A palletizing arm's elbow is driven from the shoulder: a crank moves a bar that runs up to the forearm's tail. The crank also carries a counterweight. Positions are in mm from the drive's axis and the arm's mid-plane, with the weight level.

- Drive hub: a face 138 right of the mid-plane, 100 mm pilot, twelve M16 on a 196 circle. Three M10 and a 10 mm dowel on a 140 circle hold the crank to the hub until the drive is on.
- Gauge pin for the drive's zero: a 10 mm hole in the web's right side, 229 back and 122 down.
- Bar pin: 50 across, 500 from the axis, at 488 back and 108 down. The bar's eye is centred on the mid-plane; its body is 66 wide.
- Counterweight of about 200 kg: its face stands 790 back, with four M20 screws 60 to each side, 250 and 330 down.
- The hub end turns inside a fork that is open from 146 right to 140 left and closes 228 from the axis.
- Rubber buffers end the swing: one meets the underside, one an upright face 185 above the axis, and one, on the arm that carries the fork, the top edge about 300 back.
- Drive peak 10 kN m; bar and crank come within 20° of one line.
- 150 a year.

The worst pull comes with the bar near the crank's line: 10 / (0.5 × sin 20°) = 58 kN. The part joins a disc, an offset web and a fork, so I cast it in ductile iron in sand and machine both sides.

The web is 50 mm thick and keeps to the right, 12 mm from the fork it turns in. That leaves the middle free for the bar. The price is sideways bending, since the bar pulls 109 mm from the web's middle. At the neck, about 130 mm deep, this gives roughly 110 MPa, with 30 MPa more from the torque.

Behind the neck the web widens into a fork. Its sides stand 84 mm apart, 9 mm clear of the bar on each side, and hold the pin at both ends. Four holes in the end flange take the counterweight on milled pads. A horn on the hub's rim gives the upright face for one buffer; the straight belly meets another, and the web's top edge just behind the neck meets the third.

The model, in build123d:

```python
"""Crank."""

import math
from functools import cache
from typing import NamedTuple
from build123d import *

UP = (0, 0, 1)
LEFT = (0, 1, 0)
RIGHT = (0, -1, 0)
BACK = (-1, 0, 0)
BOTH = (-1, 1)
CUT = Mode.SUBTRACT
CRANK = 500
DIP = -12.5
DRAFT, STOCK = 1.2, 3  # on castings
PITCH = {3: 0.5, 4: 0.7, 5: 0.8, 6: 1, 8: 1.25, 10: 1.5, 12: 1.75, 16: 2, 20: 2.5, 24: 3, 30: 1.5, 40: 1.5, 50: 1.5, 65: 2, 80: 2}
CLEAR = {3: 3.4, 4: 4.5, 5: 5.5, 6: 6.6, 8: 9, 10: 11, 12: 13.5, 16: 17.5, 20: 22, 24: 26}
LEAD_IN = 0.8
REAMING = 0.25
RIM_BREAK = 0.5
BOSS_BEVEL = 1.5  # how deep the chamfer mill's point runs round a cast boss


class Holes(NamedTuple):
    """Like holes with their mouths at these points. Kinds: clear, blind, ream, dowel (reamed, blind), spot (a flat counterbore),
    tap (blind), nut (tapped through). fine: the pitch of a fine thread; sunk: countersunk, as it stays open to the hand."""
    at: list
    out: tuple
    d: float
    depth: float
    kind: str = "clear"
    fine: float = 0
    sunk: bool = False

    @property
    def pitch(self):
        return self.fine or PITCH.get(self.d, 0)


class Seat(NamedTuple):
    """A milled round face (depth 0), recess or bore. cored: the hole that is there before; fit: H7; flat: what the chamfer of a boss's rim leaves of its face."""
    at: list
    out: tuple
    d: float
    depth: float = 0
    cored: float = 0
    fit: bool = False
    flat: float = 0


def polar(r, angle, about=(0, 0)):
    return about[0] + r * math.cos(math.radians(angle)), about[1] + r * math.sin(math.radians(angle))


def circle_of(count, d, first=0, about=(0, 0)):
    return [polar(d / 2, first + 360 * k / count, about) for k in range(count)]


def spun(points, angle):
    return [(*polar(math.hypot(p[0], p[1]), math.degrees(math.atan2(p[1], p[0])) + angle), *p[2:]) for p in points]


def side(y, spots):
    return [(x, y, z) for x, z in spots]


def upright(y):
    """The X-Z plane at y; it looks to the right."""
    return Plane.XZ.offset(-y)


def facing(at, out, x_dir=None):
    return Location(Plane(origin=at, z_dir=out, x_dir=x_dir))


def heads(holes, lift=0):
    """Where the screws of these holes bear: lift above their mouths."""
    return [facing(p, holes.out) * Pos(0, 0, lift) for p in holes.at]


def belt(wheels):
    """The outline that a belt takes anticlockwise round wheels (x, y, r); r is negative where the outline is hollow."""
    runs = []
    for (x0, y0, r0), (x1, y1, r1) in zip(wheels, [*wheels[1:], wheels[0]]):
        out = math.degrees(math.atan2(y1 - y0, x1 - x0) - math.acos((r0 - r1) / math.hypot(x1 - x0, y1 - y0)))
        runs.append((polar(r0, out, (x0, y0)), polar(r1, out, (x1, y1))))
    with BuildSketch() as sketch:
        with BuildLine():
            for (a, b), (c, _) in zip(runs, [*runs[1:], runs[0]]):
                Line(a, b)
                if math.dist(b, c) > 1e-6:
                    TangentArc(b, c, tangent=Vector(b) - Vector(a))
        make_face()
    return sketch.sketch


def polygon(points, r=0):
    """An anticlockwise polygon; a corner (x, y, radius) is rounded, the others by r."""
    wheels = []
    for a, b, c in zip([points[-1], *points[:-1]], points, [*points[1:], points[0]]):
        radius = b[2] if len(b) > 2 else r
        back, on = ((Vector(p[:2]) - Vector(b[:2])).normalized() for p in (a, c))
        sine = on.cross(back).Z
        centre = Vector(b[:2]) + (back + on) * (radius / abs(sine))
        wheels.append((centre.X, centre.Y, math.copysign(radius, sine)))
    return belt(wheels)


def rectangle(x0, x1, y0, y1, r=0):
    return polygon([(x0, y0), (x1, y0), (x1, y1), (x0, y1)], r)


def disc(d, *spots):
    with BuildSketch() as sketch:
        with Locations(*(spots or [(0, 0)])):
            Circle(d / 2)
    return sketch.sketch


def prism(sketch, start, end, plane=Plane.XY, mode=Mode.ADD):
    extrude(plane.offset(start) * sketch, amount=end - start, dir=plane.z_dir, mode=mode)


def block(x0, x1, y0, y1, z0, z1, r=0, mode=Mode.ADD):
    prism(rectangle(x0, x1, y0, y1, r), z0, z1, mode=mode)


def peg(d, at, out, length, mode=Mode.ADD):
    prism(disc(d), 0, length, Plane(origin=at, z_dir=out), mode)


def spin(points, mode=Mode.ADD):
    with BuildSketch(Plane.XZ) as section:
        Polygon(*points, align=None)
    revolve(section.sketch, Axis.Z, mode=mode)


def drafted(sketch, plane, up, down=0, edge=0, mode=Mode.ADD):
    """A cast slab that narrows from plane to both sides, its outer edges rounded."""
    halves = []
    for height, below in ((up, False), (down, True)):
        if height:
            with BuildPart(mode=Mode.PRIVATE) as half:
                extrude(sketch, amount=height, dir=UP, taper=DRAFT)
                if edge:
                    fillet(half.faces().sort_by(Axis.Z)[-1].edges(), edge)
            halves.append(half.part.mirror(Plane.XY) if below else half.part)
    add(plane * (halves[0] + halves[1] if len(halves) > 1 else halves[0]), mode=mode)


@cache
def drilled(d, depth, kind, lead_in):
    """The room of one hole, down from z = 0."""
    r, rough, core, run = d / 2, (d - REAMING) / 2, (d - PITCH.get(d, 0)) / 2, 3 * PITCH.get(d, 0)
    end = {"tap": [(core, -depth), (core, -depth - run), (0, -depth - run - 0.6 * core)], "blind": [(0, -depth - 0.6 * r)],
           "dowel": [(rough, -depth), (rough, -depth - 1), (0, -depth - 1 - 0.6 * rough)]}
    with BuildPart() as room:
        mouth = [(r + LEAD_IN, 0), (r, -LEAD_IN)] if lead_in else [(r, 0)]
        spin([(0, 0), *mouth, (r, -depth), *end.get(kind, [(0, -depth)])])
    return room.part


@cache
def rim_chamfer(flat):
    """The room of the chamfer round a boss whose face lies at z = 0."""
    point = flat / 2 + BOSS_BEVEL
    with BuildPart() as room:
        spin([(point, -BOSS_BEVEL), *[(point + s * 2 * BOSS_BEVEL, BOSS_BEVEL) for s in BOTH]])
    return room.part


def machine(*cuts):
    """Mills the seats and drills the holes."""
    rooms = []
    for cut in cuts:
        if isinstance(cut, Seat):
            lift = 0 if cut.depth else STOCK
            rooms += [p * drilled(cut.d, cut.depth + lift, "spot", cut.fit) for p in heads(cut, lift)]
            rooms += [p * rim_chamfer(cut.flat) for p in heads(cut) if cut.flat]
        else:
            rooms += [p * drilled(cut.d, cut.depth, cut.kind, cut.sunk) for p in heads(cut)]
    if rooms:
        add(rooms, mode=CUT)


def pad_rims(casting, z):
    """The outlines of the level faces at this height."""
    return [face.outer_wire() for face in casting.faces().filter_by(Plane.XY).filter_by_position(Axis.Z, z - 0.1, z + 0.1)]


def cast_part(outside, core, cuts, pads=()):
    """pads: the heights of level faces that aren't round and whose rims are chamfered."""
    with BuildPart() as part:
        add(outside)
        add(core, mode=CUT)
        machine(*cuts.values())
        for z in pads:
            chamfer([edge for rim in pad_rims(part, z) for edge in rim.edges()], RIM_BREAK)
    return part.part


FORK_GAP, FORK_FACE, BAR_PIN_D = 42, 100, 50  # half widths of the forks for the parallel bar
CRANK_WEB = (-134, -84)
CRANK_BOSS = 150
ZERO_PIN = 10
ELBOW_ZERO = (-250, -70)


def on_both_sides(name, half, spots, kind, *sizes, **more):
    return {f"{name} {word}": kind(side(out[1] * half, spots), out, *sizes, **more) for word, out in (("right", RIGHT), ("left", LEFT))}


OUTPUT_SCREWS, OUTPUT_PILOT = circle_of(12, 196, 15), 100
HUB_SCREWS, HUB_DOWEL = circle_of(3, 140, 90), [polar(70, 270)]  # hold and clock the crank on its hub until the reducer is on
CRANK_PIN = polar(-CRANK, -DIP)
CRANK_FACE, CRANK_END = -138, -790
CRANK_HORN = [(12, 163, -12), (-12, 200, 12), (-30, 165, 35)]  # its upright face meets a rubber buffer; it turns inside the fork round the hub end
CRANK_ARM = [(0, 0, CRANK_BOSS), *CRANK_HORN, (-290, 105, -155), (-560, -76, 20), (-560, -184, 20), (-450, -160, 42), (-290, -380, -200)]
CRANK_FORK = [(CRANK_END + 3, -208), (-470, -208), (-415, -150), (-415, -48), (-540, -48), (-570, -60), (CRANK_END + 3, -60)]
CRANK_TONGUE = [(CRANK_END + 5, -166), (-568, -166), (-522, -62), (CRANK_END + 5, -62)]
BAR_SLOT = [(-1050, -158), (-560, -176), (-380, -176), (-380, 0), (-1050, 0)]
WEIGHT_SCREWS = [(y, z) for y in (-60, 60) for z in (-250, -330)]
WEIGHT_PADS = [(y - 23, y + 23, -353, -227) for y in (-60, 60)]
CRANK_CUTS = {
    "hub": Seat([(0, CRANK_FACE, 0)], RIGHT, 266, cored=90, flat=258),
    "pilot": Seat([(0, CRANK_FACE, 0)], RIGHT, OUTPUT_PILOT, 7, 90, True),
    "pin head": Seat(side(CRANK_WEB[0], [CRANK_PIN]), RIGHT, 72, -CRANK_WEB[0] - FORK_FACE, 40),
    "nut face": Seat(side(FORK_FACE, [CRANK_PIN]), LEFT, 94, cored=40, flat=82),
    **on_both_sides("pin", FORK_FACE, [CRANK_PIN], Seat, BAR_PIN_D, FORK_FACE - FORK_GAP + 1, 40, True),
    "output": Holes(side(CRANK_FACE, OUTPUT_SCREWS), RIGHT, 16, 32, "tap"),
    "hub screws": Holes(side(CRANK_FACE, HUB_SCREWS), RIGHT, 10, 22, "tap"),
    "hub dowel": Holes(side(CRANK_FACE, HUB_DOWEL), RIGHT, 10, 22, "dowel"),
    "weight": Holes([(CRANK_END, y, z) for y, z in WEIGHT_SCREWS], BACK, CLEAR[20], 35),
    "zero": Holes(side(CRANK_WEB[0], spun([ELBOW_ZERO], -DIP)), RIGHT, ZERO_PIN, 15, "dowel"),
}


@cache
def crank_outside():
    with BuildPart() as part:
        drafted(belt(CRANK_ARM), upright(CRANK_WEB[1]), CRANK_WEB[1] - CRANK_WEB[0], edge=8)
        drafted(disc(260), upright(CRANK_WEB[0] + 2), CRANK_WEB[0] + 2 - CRANK_FACE + STOCK)
        drafted(polygon(CRANK_FORK, 14), Plane.XZ, FORK_FACE - 4, FORK_FACE - 4, 8)
        drafted(polygon(CRANK_TONGUE, 14), Plane.XZ, 156, 156, 8)
        drafted(disc(88, CRANK_PIN), Plane.XZ, 0, FORK_FACE + STOCK)
        prism(rectangle(-92, 92, -365, -190, 20), CRANK_END + 4, CRANK_END + 35, Plane.YZ)
        for pad in WEIGHT_PADS:
            block(CRANK_END - STOCK, CRANK_END + 10, *pad)
    return part.part


@cache
def crank_core():
    with BuildPart() as part:
        drafted(polygon(BAR_SLOT, 15), Plane.XZ, FORK_GAP, FORK_GAP, 6)
        drafted(rectangle(-755, -590, -185, -20, 15), Plane.XZ, 74, 74, 8)
        drafted(polygon([(-762, -148), (-582, -148), (-552, -80), (-762, -80)], 12), Plane.XZ, 136, 136, 8)
        drafted(rectangle(-620, -490, -186, -144, 15), Plane.XZ, 84, 70, 8)
        peg(64, side(-FORK_FACE - STOCK, [CRANK_PIN])[0], RIGHT, 40)
        prism(disc(90), 50, -CRANK_FACE + STOCK + 1, Plane.XZ)
        prism(disc(40, CRANK_PIN), -FORK_FACE - STOCK - 1, -CRANK_WEB[0] + 1, Plane.XZ)
    return part.part


with BuildPart() as part:
    add(cast_part(crank_outside(), crank_core(), CRANK_CUTS))
    for pad in WEIGHT_PADS:
        block(CRANK_END - STOCK, CRANK_END, *pad, mode=CUT)

result = part.part
```
